Please draw the front wall of the box that houses a hand-operated screw jack. We need 20 a year. The wall stands on the box's floor between two side plates whose inner faces are 304 mm apart, and a lid lies 152 mm above the floor. The handwheel's 19 mm shaft passes through 50 mm left of the middle and 45 mm up, and runs in a square flange bearing on the outside, 86 mm wide, with four M10 screws 64 mm apart each way. The screws reach 11 mm past the bearing's foot. Pulling on the handle puts about 250 N across the shaft at this bearing. Two ribs, 55 mm high, brace the wall from outside at 118 mm each side of the middle.

Two jobs meet here: the wall ties the side plates together, and it holds the bearing square to the shaft. The load is only 250 N, so thread length sets the thickness, not strength. I take 9.5 mm S235 plate, which gives the M10 screws nearly one diameter of thread without nuts inside a closed box.

The plate is laser cut to 304 × 152 mm, to fit between the sides and end level with the lid's seat. The four M10 holes are drilled and tapped in a jig.

The shaft's hole is 30 mm, which leaves more than 5 mm all round. The bearing, not the wall, then locates the shaft, and a little weld distortion in the wall can't make it rub. The bearing's foot ends 93 mm from the middle, so it stays clear of the ribs. Its lower edge is only 2 mm above the floor, where a fillet weld outside would hold it off the wall. Under the bearing the wall is therefore welded to the floor from inside only, with a leg of 5 mm, which stays below the tapped holes: their edges start 8 mm up.

The model, in CadQuery:

```python
"""Support front."""

import cadquery as cq

T10 = 9.53
T16 = 15.88

SUPPORT_L = 336
SUPPORT_FLOOR = 304
SUPPORT_H = 152
WHEEL_X = -50
WHEEL_Z = 349
UCF_HOLES = [(-32, -32), (-32, 32), (32, -32), (32, 32)]

WHEEL_UV = (WHEEL_X, WHEEL_Z - SUPPORT_FLOOR)

result = (
    cq.Workplane("XY", origin=(0, 0, -T10))
    .box(SUPPORT_L - 2 * T16, SUPPORT_H, T10, centered=(True, False, False))
    .faces(">Z")
    .workplane(origin=(*WHEEL_UV, 0))
    .hole(30)
    .pushPoints(UCF_HOLES)
    .hole(10)
)
```
